- Hood of the uppermost nozzle in a diffusion pump. It turns rising oil vapour down and outward. Heights are from its seat.
- Seat: the flat end of a boss 24 mm across, on the pump's axis. A 10 mm rod comes up through it.
- Nozzle's inner edge: the sharp rim of a plug, 101.6 mm across, 10 mm below the seat. The chimney that carries the plug is as wide, and runs on down past the hood. About 980 mm² of throat is wanted between rim and hood.
- A spring round the rod, 17.5 mm outside, presses the part onto its seat with 128 N cold and 208 N hot.
- A water-cooled cone surrounds it: 58 mm inside radius at 67 mm above the seat, 96 mm at 47 mm below. Stay at least 15 mm away from it.
- Vapour at up to 270 °C, vacuum. Lifted off by hand for washing.
- 60 a year.

The throat area sets the skirt's place. A skirt at 30° to the axis, starting 48.5 mm from the centre, passes the plug's rim at 3.0 mm. That gives 2π × 52 × 3.0 = 980 mm².

The skirt drops 38 mm below the seat and ends at 70 mm inside radius. By then the passage has opened to nearly 20 mm, so the vapour expands and leaves fast, aimed downward. Before the stack warms and grows, the rim lies about 19 mm from the cold cone.

The middle is a plain flat with a 10.5 mm hole, which centres the cap on the rod with 0.25 mm all round. The spring stands directly over the 24 mm boss, so its 208 N squeezes the sheet and does not bend it. With no screw of its own, the cap lifts off once the spring is out.

It is spun in one stage from 2 mm aluminium 5052, which is soft enough to form and needs no coating under oil vapour.

CAD program (CadQuery, mm):

```python
"""Top cap, drawn upside down: the seat is at z = 0 and the skirt rises to z = 38."""

from math import cos, radians, sin, tan
import cadquery as cq

SPUN_T = 2
SPUN_R = 6
SKIRT_A = 30
SKIRT_H = 38
TOP_CAP = [(5.25, 0), (48.5, 0), (48.5 + SKIRT_H * tan(radians(SKIRT_A)), SKIRT_H)]

hole, corner, rim = TOP_CAP
bend = radians(90 - SKIRT_A)
bend_x = corner[0] - SPUN_R * tan(bend / 2)  # centre of the bend, at height SPUN_R
outer_r = SPUN_R + SPUN_T

result = (
    cq.Workplane("XZ")
    .moveTo(hole[0], -SPUN_T)
    .lineTo(bend_x, -SPUN_T)
    .tangentArcPoint(
        (bend_x + outer_r * sin(bend), SPUN_R - outer_r * cos(bend)), relative=False
    )
    .lineTo(rim[0] + SPUN_T * sin(bend), rim[1] - SPUN_T * cos(bend))
    .lineTo(*rim)
    .lineTo(bend_x + SPUN_R * sin(bend), SPUN_R - SPUN_R * cos(bend))
    .tangentArcPoint((bend_x, 0), relative=False)
    .lineTo(*hole)
    .close()
    .revolve(360, (0, 0, 0), (0, 1, 0))
)
```
